Design the sheet for a two-pole DC motor's armature core. Sixty-four of them make a core 32 mm long, so we need 192,000 a year.

All diameters are about the shaft's axis. The shaft has a knurl of 12.09 mm that the finished core is pressed onto. The magnets' bore is 43 mm, and the running gap should be about 0.5 mm. Each magnet spans 135 degrees and sends 0.7 mWb through the core. The commutator has 13 bars, with one coil for each. A slot holds 40 wires of 0.60 mm inside a 0.2 mm paper liner, and the wires are wound in from outside. A strip of stiff paper, 0.5 mm thick and about 5.3 mm wide, is then pushed in from the end to close the slot. Speed reaches 4,000 rpm. The core must leave its stacking fixture as one solid piece, and the sheets must stay insulated from each other.

At 4,000 rpm the flux goes through 67 cycles a second, so 0.5 mm electrical steel keeps the losses low. M400-50A can be bought with bonding varnish on both faces, which insulates the sheets and, once baked, joins them. The numbers call for stamping.

The outside is 42 mm, for a gap of 0.5 mm. Thirteen slots match the bars. The teeth have parallel flanks 3 mm apart, so the flux density stays even along them: about 4.9 teeth lie under a pole, and 0.7 mWb over 4.9 x 3 x 32 mm is 1.5 T.

The slots end 12 mm from the axis. With a bore of 12 mm that leaves a ring 6 mm deep, which carries most of the flux past the solid shaft. What remains for a slot is about 35 mm²; the copper fills 11 of it, and liner, enamel and closing strip need their share. The opening is 1.8 mm, wide enough for the wire. A loose wire could leave the same way, so it's the paper strip that holds the coil in, and the tooth tips hold the strip. Rounded slot corners spare the liner.

CAD program (CadQuery, mm):

```python
"""Motor lamination."""

import math
import cadquery as cq

SHEET_T = 0.5
CORE_BORE = 12
SLOT_R = 0.5

# the deep yoke keeps the flux out of the solid shaft
CORE_D = 42
SLOTS = 13
TOOTH = 3
ROOT = 12
SHOULDER = 18.8
NECK = 19.9
OPENING = 1.8


def slot_half_width(x):
    half = math.pi / SLOTS
    return x * math.tan(half) - TOOTH / 2 / math.cos(half)


def slot_outline():
    """(x, y, corner radius) round the slot on the x axis, whose teeth have parallel flanks."""
    side = [
        (ROOT, slot_half_width(ROOT), SLOT_R),
        (SHOULDER, slot_half_width(SHOULDER), SLOT_R),
        (NECK, OPENING / 2, SLOT_R / 2),
        (CORE_D / 2 + SHEET_T, OPENING / 2, SLOT_R / 2),
    ]
    return [(x, -y, r) for x, y, r in side] + side[::-1]


def slotted_disc(d, bore, thickness):
    outline = slot_outline()
    slot = cq.Workplane("XY").polyline([p[:2] for p in outline]).close().extrude(thickness)
    for x, y, r in outline:
        slot = slot.edges("|Z").edges(cq.selectors.NearestToPointSelector((x, y, thickness / 2))).fillet(r)

    disc = cq.Workplane("XY").circle(d / 2).circle(bore / 2).extrude(thickness)
    for i in range(SLOTS):
        disc = disc.cut(slot.rotate((0, 0, 0), (0, 0, 1), i * 360 / SLOTS))
    return disc


result = slotted_disc(CORE_D, CORE_BORE, SHEET_T)
```
